A servo motor turns one of a robot's wrist shafts through a spur pair, and this is the small wheel on the motor. Distances are from the collar of the motor's shaft. The shaft is 22 mm in diameter and 28 mm long, with a 6 × 20 mm key and an M8 thread in its end. The driven wheel has 93 teeth of module 2, lies 135 mm away and is 13 mm wide, from 29 to 42 mm. Nearer the motor, from 12 to 25 mm, turns another wheel on that same distant axis, with a tip radius of 89 mm. Motor and pinion go in and out together past it, through a 110 mm bore. The torque reaches 16 N m, at up to 3,420 rpm in an oil bath. We need 300 a year.

With 93 teeth at 135 mm, this wheel has 42 teeth and is 88 mm across. It goes through the 110 mm bore and clears the nearer wheel by 135 − 44 − 89 = 2 mm.

The teeth sit at the far end, from 28 to 42 mm, and overlap the driven wheel by 1 mm at the rear. A slim hub, 42 mm in diameter, reaches back to the collar beside the nearer wheel.

The tooth force is 16 / 0.042 = 380 N, about 37 MPa of bending. Tempered 42CrMo4 bears that as hobbed, so hardening and grinding are saved.

The 22 mm bore is 30 mm long, 2 mm more than the shaft. An end washer therefore clamps the pinion against the collar and not the shaft's end. A counterbore, 30 mm wide and 12 mm deep, sinks washer and screw head below the face. The keyway is broached right through.

CAD program (FreeCAD, mm):

```python
"""J4 pinion."""

import math

import FreeCAD as App
import Part
from FreeCAD import Vector

EDGE = 0.5  # chamfer of turned edges
BACKLASH = 0.16
KEY_B, KEY_HUB_DEPTH = 6, 2.8  # DIN 6885 A
SHAFT = 22
MODULE, TEETH, Z0, Z1 = 2, 42, 28, 42
PINION_HUB = 30

AXIS = Vector(0, 0, 1)
pitch_r = MODULE * TEETH / 2
base_r, root_r, over_r = pitch_r * math.cos(math.radians(20)), pitch_r - 1.25 * MODULE, pitch_r + 1.2 * MODULE


def polar(r, angle, z):
    return Vector(r * math.cos(math.radians(angle)), r * math.sin(math.radians(angle)), z)


def spun(*points):
    """A solid of revolution about z, through (r, z) points."""
    outline = [Vector(r, 0, z) for r, z in points]
    face = Part.Face(Part.makePolygon(outline + outline[:1]))
    return face.revolve(Vector(0, 0, 0), AXIS, 360)


def half_tooth(r):
    """The angle from the middle of an involute tooth of 20 degrees to its flank, at this radius."""

    def involute(radius):
        pressure = math.acos(min(base_r / radius, 1))
        return math.degrees(math.tan(pressure) - pressure)

    return 90 / TEETH - math.degrees(BACKLASH / 4 / pitch_r) + involute(pitch_r) - involute(r)


def hob():
    """The gaps between involute teeth, one of the teeth on +x."""

    def flank(side):
        radii = [root_r + (over_r - root_r) * k / 4 for k in range(5)]
        return [polar(r, 180 / TEETH + side * (180 / TEETH - half_tooth(r)), Z0) for r in radii]

    def spline(points):
        curve = Part.BSplineCurve()
        curve.interpolate(points)
        return curve.toShape()

    low, high = flank(-1), flank(1)
    outline = Part.Wire([
        spline(low),
        Part.makeLine(low[-1], high[-1]),
        spline(high),
        Part.makeLine(high[0], low[0]),
    ])
    gap = Part.Face(outline).extrude(Vector(0, 0, Z1 - Z0))
    return [gap.rotated(Vector(0, 0, 0), AXIS, k * 360 / TEETH) for k in range(TEETH)]


hub_r = 42 / 2
tip_r = MODULE * (TEETH + 2) / 2
shaft_r = SHAFT / 2
relief_r = 30 / 2

blank = spun(
    # outside, from the low end
    (hub_r - EDGE, 0),
    (hub_r, EDGE),
    (hub_r, Z0),
    (tip_r - EDGE, Z0),
    (tip_r, Z0 + EDGE),
    (tip_r, Z1 - EDGE),
    (tip_r - EDGE, Z1),
    # bore, from the high end
    (relief_r + EDGE, Z1),
    (relief_r, Z1 - EDGE),
    (relief_r, PINION_HUB),
    (shaft_r + EDGE, PINION_HUB),
    (shaft_r, PINION_HUB - EDGE),
    (shaft_r, EDGE),
    (shaft_r + EDGE, 0),
)
# the seam lies in a gap, where it splits no tooth
blank.rotate(Vector(0, 0, 0), AXIS, 180 / TEETH)

keyway = Part.makeBox(shaft_r + KEY_HUB_DEPTH, KEY_B, Z1, Vector(0, -KEY_B / 2, 0))

wheel = blank.cut(hob()).cut(keyway)

result = wheel
Part.show(result)
```
